- Moved along a pipe carrier by a lead screw, this part pushes four legs and four lamp struts outward.
- Datum: screw axis.
- Nut: 28 mm body, 48 mm flange with four M5 threads on a 38 mm circle, grease hole in its side.
- A fixed guide tube, 60 outside and 50 inside, surrounds the nut. It is open only at two slots 20 mm wide, left and right.
- A guide sleeve runs on that tube: 70 mm pilot, eight M5 threads on an 80 mm circle.
- Leg roots: 10 mm pins at radius 125 on the diagonals; each lever is 32 mm wide over its bushes and stands between rails 48 mm apart.
- Strut feet, 24 mm wide, at radius 46 to 78: top, bottom and sides. Each has two M4 threads, 12 mm apart at radius 52.5.
- An 18 mm tube passes at 52 mm across, 24 mm down.
- Up to 15 kN thrust, at worst on the two lower legs alone; the screw's torque must be held.
- 90 °C, damp; 60 a year.

The thrust has to get from a nut inside the guide tube to legs outside it. Two curved windows let the tube's wall through and leave two spokes about 12 mm wide, which run in the tube's slots. The one drilled for grease carries 7,500 / (12 × 18 - 20) = 38 MPa in shear. The sleeve bolts on outside the tube, so the tilting load bypasses the spokes.

The plate is 20 mm thick. An arm leaves the central square about 61 mm inside its pin: 7,500 × 61 / 3,160 mm³ = 145 MPa. 7075 leaves a factor of about three for holes and repeated lifting.

The arms are 47.4 mm wide and run between the rails, which take the screw's torque. Each ends in a 32.4 mm fork for its lever. A gusset leads one arm's load round the hole for the passing tube, and a drilled spoke brings grease to the nut.

It is milled from a laser-cut blank, with the root holes reamed in line, and hard-anodised.

CAD program (CadQuery, mm):

```python
"""Slider. Its arms run between the rails, which take the screw's torque. Grease reaches the nut through a spoke, and flushes the thread."""

from math import cos, hypot, radians, sin
import cadquery as cq

CLEAR = {3: 3.4, 4: 4.5, 5: 5.5, 6: 6.6}
LEAD_IN = 0.5
SEAT_PLAY = 0.2  # of a part that stands in a locating pocket
SEAT_DEPTH = 2
LEGS = (45, 135, 225, 315)  # about Z, from the top
ROOT_RADIUS = 125
ARM_WIDTH = 30
PIN = 10
BUSH_FLANGE_THICK = 1
ROOT_GAP = ARM_WIDTH + 2 * BUSH_FLANGE_THICK + 0.4
RAIL_GAP = 48
CONDUIT = 18
CONDUIT_AT = (52, -24)
NUT_BODY = 28
NUT_CIRCLE = 19
SLIDER_THICK, SLIDER_SQUARE, SLIDER_ARM, SLIDER_REACH, SLIDER_THROAT = 20, 124, RAIL_GAP - 0.6, 137, 110
GUSSET_START, GUSSET_REACH = 8, 98  # carries the arm's load round the hole for the conduit
NIPPLE_THREAD = 6
NIPPLE_PITCH = 1
SPINE = 60
SPINE_WALL = 5
SPOKE_ANGLE = 20
SLEEVE_PILOT = 70
SLEEVE_CIRCLE = 40
LAMPS = (0, 90, 180, 270)
LINK_WIDTH = 24
FOOT_INNER = 46
FOOT_OUTER = 78
FOOT_SCREWS = ((-6, 52.5), (6, 52.5))


def polar(radius, angle):
    return radius * cos(radians(angle)), radius * sin(radians(angle))


def ring(radius, first=45, count=4):
    return [polar(radius, first + k * 360 / count) for k in range(count)]


def around(points, angles):
    """Points given as (across, outward) from the top, repeated at each angle about the axis."""
    return [
        (x * cos(radians(a)) - y * sin(radians(a)), x * sin(radians(a)) + y * cos(radians(a)))
        for a in angles
        for x, y in points
    ]


SLEEVE_HOLES = ring(SLEEVE_CIRCLE, 22.5, 8)

half, wall = SLIDER_THICK / 2, (SPINE - SPINE_WALL) / 2
bottom = cq.Workplane("XY", origin=(0, 0, -half))


def holes(points, d):
    return bottom.pushPoints(points).circle(d / 2).extrude(SLIDER_THICK)


# Outline
part = cq.Workplane("XY").box(SLIDER_SQUARE, SLIDER_SQUARE, SLIDER_THICK)
arm = cq.Workplane("XY").box(2 * SLIDER_REACH, SLIDER_ARM, SLIDER_THICK)
for angle in LEGS[:2]:
    part = part.union(arm.rotate((0, 0, 0), (0, 0, 1), angle))
gusset = (
    bottom.polyline([
        CONDUIT_AT,
        *around([(-SLIDER_ARM / 2, GUSSET_REACH)], [LEGS[2]]),
        (SLIDER_SQUARE / 2, -GUSSET_START),
    ])
    .close()
    .extrude(SLIDER_THICK)
)
part = (
    part.union(gusset)
    .edges("|Z")
    .filter(lambda e: hypot(e.Center().x, e.Center().y) < SLIDER_THROAT)
    .fillet(10)
)

# Gaps for the arms' roots
roots = (
    bottom.polarArray(SLIDER_REACH, 45, 360, 4)
    .rect(2 * (SLIDER_REACH - SLIDER_THROAT), ROOT_GAP)
    .extrude(SLIDER_THICK)
    .edges("|Z")
    .fillet(4.5)
)
part = part.cut(roots)

# Windows between the spokes
inner, outer = wall - SPINE_WALL / 2 - 1, wall + SPINE_WALL / 2 + 1
window = (
    bottom.moveTo(*polar(outer, SPOKE_ANGLE))
    .threePointArc(polar(outer, 90), polar(outer, 180 - SPOKE_ANGLE))
    .tangentArcPoint(polar(inner, 180 - SPOKE_ANGLE), relative=False)
    .threePointArc(polar(inner, 90), polar(inner, SPOKE_ANGLE))
    .tangentArcPoint(polar(outer, SPOKE_ANGLE), relative=False)
    .close()
    .extrude(SLIDER_THICK)
)
part = part.cut(window).cut(window.rotate((0, 0, 0), (0, 0, 1), 180))
part = part.cut(holes([CONDUIT_AT], CONDUIT + 2))

# Pockets for the feet
feet = (
    cq.Workplane("XY", origin=(0, 0, half - SEAT_DEPTH))
    .polarArray((FOOT_INNER + FOOT_OUTER) / 2, 0, 360, 4)
    .rect(FOOT_OUTER - FOOT_INNER + SEAT_PLAY, LINK_WIDTH + SEAT_PLAY)
    .extrude(SEAT_DEPTH)
    .edges("|Z")
    .fillet(3.5)
)
part = part.cut(feet)

# Seats for the sleeve and the nut, from below
seat = SEAT_DEPTH - half
bore = (
    cq.Workplane("XZ")
    .polyline([
        (0, -half),
        (SLEEVE_PILOT / 2 + LEAD_IN, -half),
        (SLEEVE_PILOT / 2, -half + LEAD_IN),
        (SLEEVE_PILOT / 2, seat),
        (NUT_BODY / 2 + LEAD_IN, seat),
        (NUT_BODY / 2, seat + LEAD_IN),
        (NUT_BODY / 2, half),
        (0, half),
    ])
    .close()
    .revolve(360, (0, 0), (0, 1))
)
part = part.cut(bore)

# Screws
part = part.cut(holes(ring(NUT_CIRCLE) + SLEEVE_HOLES, CLEAR[5]))
part = part.cut(holes(around(FOOT_SCREWS, LAMPS), CLEAR[4]))

# Pins across the arms
pin = (
    cq.Workplane("XY")
    .polyline([
        (-SLIDER_ARM / 2, ROOT_RADIUS),
        (-SLIDER_ARM / 2, ROOT_RADIUS + PIN / 2),
        (SLIDER_ARM / 2 - LEAD_IN, ROOT_RADIUS + PIN / 2),
        (SLIDER_ARM / 2, ROOT_RADIUS + PIN / 2 + LEAD_IN),
        (SLIDER_ARM / 2, ROOT_RADIUS),
    ])
    .close()
    .revolve(360, (0, ROOT_RADIUS), (1, ROOT_RADIUS))
)
for angle in LEGS:
    part = part.cut(pin.rotate((0, 0, 0), (0, 0, 1), angle))

# Grease nipple and its passage to the nut
nipple = cq.Workplane("YZ", origin=(SLIDER_SQUARE / 2, 0, 0))
part = part.cut(nipple.circle(NIPPLE_THREAD / 2).extrude(-8))
part = part.cut(
    nipple.circle((NIPPLE_THREAD - NIPPLE_PITCH) / 2).extrude(-((SLIDER_SQUARE - NUT_BODY) / 2 + 1))
)

result = part
```
